Argon reaches a welding torch through a soft hose with a 5 mm bore. This part joins the hose to the torch's brass body. Heights are from the body's top face.

- Hole in the body: Ø5, 7 mm deep, running on as a Ø4.2 passage.
- Flow: 20 l/min; 0.1 bar is available for the whole torch.
- Neighbours: a Ø8 hole for a wire guide, its axis 9.5 mm away, and a flat wall 6 mm from the hole's axis.
- The hose is pushed on from above and must stay on when the hose pack moves.
- The joint to the body is permanent and gas-tight. The body carries welding current and gets hot, perhaps above 100 °C.
- 500 pieces a year.

Heat and gas-tightness speak against a glued or plastic fitting. Brass C360 turns easily and can be silver-brazed to a brass body.

The foot is Ø4.95 and 6 mm long, so solder can flow round it in the Ø5 hole. A Ø7 collar, 2 mm high, sets the depth and stops the hose. It clears the guide's hole by 2 mm and the wall by 2.5.

Above it, a Ø4.8 neck leads to a barb of Ø5.6 that tapers to 4.6 at the top. The tip enters the 5 mm hose freely, the barb stretches it, and the hose closes again behind the edge.

The bore is 3 mm throughout. At 20 l/min the argon runs at 47 m/s, a dynamic pressure of about 0.02 bar.

The part in build123d (millimetres):

```python
"""Gas nipple."""

from math import radians, sin, tan
from build123d import *

BOND = 0.05


def outline(corners, plane=Plane.XY):
    """A closed sketch through corners (x, y); a third number rounds the corner, or chamfers it if negative."""
    ends = []
    for k, corner in enumerate(corners):
        here, size = Vector(*corner[:2]), corner[2] if len(corner) > 2 else 0
        back, on = ((Vector(*corners[i % len(corners)][:2]) - here).normalized() for i in (k - 1, k + 1))
        half = radians(back.get_angle(on)) / 2
        run = size / tan(half) if size > 0 else -size
        ends.append((here + back * run, here + (back + on).normalized() * (size / sin(half) - size) if size > 0 else None, here + on * run))
    with BuildSketch(plane) as sketch:
        with BuildLine():
            for (start, middle, end), following in zip(ends, ends[1:] + ends[:1]):
                if middle is not None:
                    ThreePointArc(start, middle, end)
                elif (end - start).length > 1e-6:
                    Line(start, end)
                if (following[0] - end).length > 1e-6:
                    Line(end, following[0])
        make_face()
    return sketch.sketch


def half_section(corners):
    """The sketch of a round piece, from corners (diameter, z)."""
    return outline([(c[0] / 2, *c[1:]) for c in corners], Plane.XZ)


with BuildPart() as part:
    revolve(half_section([(3, -6), (5 - BOND, -6, -0.3), (5 - BOND, 0), (7, 0), (7, 2), (4.8, 2), (4.8, 9), (5.6, 9), (4.6, 13), (3, 13)]), Axis.Z)

result = part.part
```
